This plate ties a mobile robot's four wheel modules together and carries the cabinet with its arm: about 1,600 N. One a robot, 20 a year, used indoors.

Positions are x across / y along, from the robot's middle, in mm.
- Modules: steering axes at ±190/±240, flat tops level. M6 threads 32 outward of each axis (±32 in y) and 18 inward (±45). Tops are 360 apart lengthwise.
- Pillars that hang the floor with its batteries, about 480 N: M6 at ±216.3/±129.
- Computer underneath: M4 at ±70/−140 and −280.
- Display underneath: M4 at ±44/280; its 66 × 22 face must show.
- Cabinet, lying flat on top from −303 to +226: M6 screws come down at ±150/−290, ±150/200 and ±222/−148.
- Cable grommet: 70 × 24 opening, 10 mm corners, at 0/−88.
- Side panels: outer faces at ±232, up to ±192.5 in y.

A flat plate joins four level tops with the fewest parts, and the cabinet needs a flat seat. I laser-cut it from 7.94 mm 6061, drill threads and countersinks in a jig, and anodise it.

Spread over the 360 mm between the modules, 1,600 N bends it with 1,600 × 360 / 8 = 72 N m. The floor's pillars stand 51 mm from the modules and add at most 240 × 51 = 12 N m, which makes 84 N m. Across the cable opening 394 mm of width remains, so the stress is about 20 MPa. The thickness also gives the cabinet's six M6 screws 7.9 mm of thread, with no nuts to reach.

The 20 M6 screws into modules and pillars, and the six M4 for computer and display, are countersunk, since the cabinet lies over many of them.

The outline is 490 × 606 mm with 45 mm corners. Along 355 mm of each side it steps back to 232 mm, flush with the panels; 20 mm radii lead out of the step, so the edge stands up to 7 mm out over the panels' ends. A 70 × 26 mm window shows the display behind the cabinet.

The model, in CadQuery:

```python
"""Deck. x and y run from the robot's middle, y toward the rear; z is the height above the ground under the wheels."""

import cadquery as cq

BOTH = (-1, 1)
CLEARANCE = {3: 3.4, 4: 4.5, 5: 5.5, 6: 6.6, 8: 9}
SUNK_HEAD = 2.24  # ISO 10642, times the thread
PANEL = 3.04
THICK = 7.94
BAR = 25.4
MODULE_X, MODULE_Y = 190, 240
HEAD_TOP = 340
HEAD_R = 45
DECK_TOP = HEAD_TOP + THICK
DECK_X = 245
DECK_Y = 303
SIDE_X = 232
PILLAR_Y = 129
SIDE_HALF_UPPER = 192.5
PILLAR_X = SIDE_X - PANEL - BAR / 2
DISPLAY_Y = 280
RISER_Y, RISER = -88, (70, 24, 10)  # the cable way into the cabinet

CORNERS = [(sx, sy) for sy in BOTH for sx in BOTH]
HEAD_DECK_SCREWS = [(x, s * y) for x, y in ((32, 32), (-18, 45)) for s in BOTH]
PILLARS = [(sx * PILLAR_X, sy * PILLAR_Y) for sx, sy in CORNERS]
COMPUTER_SCREWS = [(sx * 70, -210 + sy * 70) for sx, sy in CORNERS]
DISPLAY_SCREWS = [(s * 44, DISPLAY_Y) for s in BOTH]
CABINET_SCREWS = [(s * x, y) for x, y in ((150, -290), (150, 200), (222, -148)) for s in BOTH]


def on_modules(places):
    return [(sx * (MODULE_X + x), sy * MODULE_Y + y) for sx, sy in CORNERS for x, y in places]


def patch(x, y, length, width, radius):
    """A rounded rectangle about (x, y), as thick as the deck."""
    return (
        cq.Workplane("XY", origin=(x, y, HEAD_TOP))
        .rect(length, width)
        .extrude(THICK)
        .edges("|Z")
        .fillet(radius)
    )


def countersunk(body, places, m):
    """For an ISO 10642 head, flush with the top of the deck."""
    return (
        body.faces(">Z")
        .workplane(origin=(0, 0, DECK_TOP))
        .pushPoints(places)
        .cskHole(CLEARANCE[m], SUNK_HEAD * m, 90)
    )


def make_deck():
    deck = patch(0, 0, 2 * DECK_X, 2 * DECK_Y, HEAD_R)
    for s in BOTH:
        deck = deck.cut(patch(s * (SIDE_X + 30), 0, 60, 2 * (SIDE_HALF_UPPER + 5), 20))
    deck = deck.cut(patch(0, DISPLAY_Y, 70, 26, 2))
    deck = deck.cut(patch(0, RISER_Y, *RISER))
    deck = countersunk(deck, on_modules(HEAD_DECK_SCREWS) + PILLARS, 6)
    deck = countersunk(deck, COMPUTER_SCREWS + DISPLAY_SCREWS, 4)
    return (
        deck.faces(">Z")
        .workplane(origin=(0, 0, DECK_TOP))
        .pushPoints(CABINET_SCREWS)
        .hole(6)
    )


result = make_deck()
```
